Job: a housing for the pilot's camera in the nose of a racing drone, tilted by hand from level to 45 degrees up. 3,000 a year.

Use the tilt axis as datum, with z forward along the optical axis.
- Two upright plates stand either side, inner faces 27.8 mm apart. An M2 screw comes through each on the tilt axis and reaches 3.7 mm past the inner face. Tightened to about 100 N, the two screws hold the tilt by friction, and they are loosened often.
- The decks lie 14.5 mm above the axis and 15.5 mm below. The upper one has a notch for the snout and lens to rise through, 17.4 mm wide and open to the nose; its round end lies 0.7 mm behind the axis.
- The sensor board is 18.4 mm square and 1 mm thick, its front face at z -3.5, with screw holes on a 14.6 mm square. A separate cover, 1.7 mm deep, closes the back and clamps the board with 1.7 mm tapping screws.
- The lens has an M12 x 0.5 thread, is focused by turning, and is locked by a ring 15 mm across at z 14.

Expect knocks of 20 g.

The case has to swing between the decks, and that limits its size. At 22 mm square, ending at z -7, its rear corners pass 13.0 mm from the axis. The cover behind brings that to 14.0 mm, still inside the 14.5 mm available. Only the snout goes higher: at 45 degrees its rim is 15.2 mm above the axis, in the upper deck's notch.

It is moulded in ABS with 1.5 mm walls and 0.8 degrees of draft. The square body runs out into a cone and a 15 mm snout, which matches the lock ring. The lens bore is drilled and threaded afterwards, so that it is true to the sensor.

Four posts inside the corners give the board a flat seat at z -3.5. Their tapered pilot holes, 8.5 mm deep, take the cover's screws.

A 6.5 mm boss on each side reaches the plate. A thread in ABS would wear out with repeated loosening, so each boss has a hole for a 3 mm brass insert, 4 mm long. Boss and insert holes need a slide on each side of the mould.

The model, in CadQuery:

```python
"""Camera case."""

import cadquery as cq

CASE_W, CASE_WALL, CASE_CORNER, CASE_BACK, CASE_FRONT, CASE_DRAFT = 22, 1.5, 3, -7, 14, 0.8
SHOULDER_BLEND, SNOUT_BLEND = 2, 4
PIVOT_D = 6.5
PIVOT_Y = 13.9
INSERT_D = 3
INSERT_L = 4
SNOUT_D = 15
LENS_THREAD = 12
SENSOR_Z = -3.5
SENSOR_SCREW = 7.3
SENSOR_POST = 4
BACK_PILOT = 1.45


def turned(profile):
    """The section of a round piece, from points (r, z)."""
    return cq.Workplane("XZ").polyline(profile).close()


def case_body(inset, cone, blend=0):
    """A drafted square that runs out into a cone toward the lens."""
    width = CASE_W - 2 * inset
    square = cq.Sketch().rect(width, width).vertices().fillet(CASE_CORNER - inset)
    envelope = turned([(0, CASE_BACK), (CASE_W, CASE_BACK), *cone, (0, cone[-1][1])]).revolve(360, (0, 0, 0), (0, 1, 0))
    body = (
        cq.Workplane("XY", origin=(0, 0, CASE_BACK))
        .placeSketch(square)
        .extrude(CASE_FRONT - CASE_BACK, taper=CASE_DRAFT)
        .intersect(envelope)
    )
    if blend:
        body = body.edges("%CIRCLE").filter(lambda edge: abs(edge.Center().z - cone[1][1]) < 0.01).fillet(SNOUT_BLEND)
        shoulder = body.faces("%CONE").sort(lambda face: face.Area())[-1]
        edges = shoulder.edges().filter(lambda edge: edge.geomType() not in ("LINE", "CIRCLE")).vals()
        body = body.newObject(edges).fillet(blend)
    return body


def case_hollow():
    return case_body(CASE_WALL, [(13.4, 1.5), (LENS_THREAD / 2 + 1.2, 9.8)])


def camera_shell():
    outside = case_body(0, [(15, 2), (SNOUT_D / 2 + 0.1, 12), (SNOUT_D / 2, CASE_FRONT)], SHOULDER_BLEND)
    post_sections = (
        cq.Sketch()
        .rarray(2 * SENSOR_SCREW + 2, 2 * SENSOR_SCREW + 2, 2, 2)
        .rect(SENSOR_POST + 2, SENSOR_POST + 2)
        .reset()
        .vertices()
        .fillet(SENSOR_POST / 2)
    )
    posts = cq.Workplane("XY", origin=(0, 0, SENSOR_Z)).placeSketch(post_sections).extrude(13.5, taper=-CASE_DRAFT)
    pilot = cq.Solid.makeCone(BACK_PILOT / 2, BACK_PILOT / 2 - 0.09, 8.5)
    pilots = (
        cq.Workplane("XY", origin=(0, 0, SENSOR_Z))
        .rarray(2 * SENSOR_SCREW, 2 * SENSOR_SCREW, 2, 2)
        .eachpoint(lambda loc: pilot.moved(loc), True)
    )
    part = outside.cut(case_hollow()).union(posts).intersect(outside).cut(pilots)

    pivot_l = PIVOT_Y - CASE_W / 2 + CASE_WALL / 2
    for side in (-1, 1):
        outward = cq.Vector(0, side, 0)
        pivot = cq.Solid.makeCone(PIVOT_D / 2 + 0.06, PIVOT_D / 2, pivot_l, outward * (PIVOT_Y - pivot_l), outward)
        bore = cq.Solid.makeCylinder(INSERT_D / 2, INSERT_L + 1, outward * (PIVOT_Y - INSERT_L - 1), outward)
        part = part.union(cq.Workplane(obj=pivot)).cut(cq.Workplane(obj=bore))
    return part


lens_hole = cq.Workplane("XY", origin=(0, 0, CASE_BACK)).circle(LENS_THREAD / 2).extrude(CASE_FRONT - CASE_BACK)

result = camera_shell().cut(lens_hole)
```
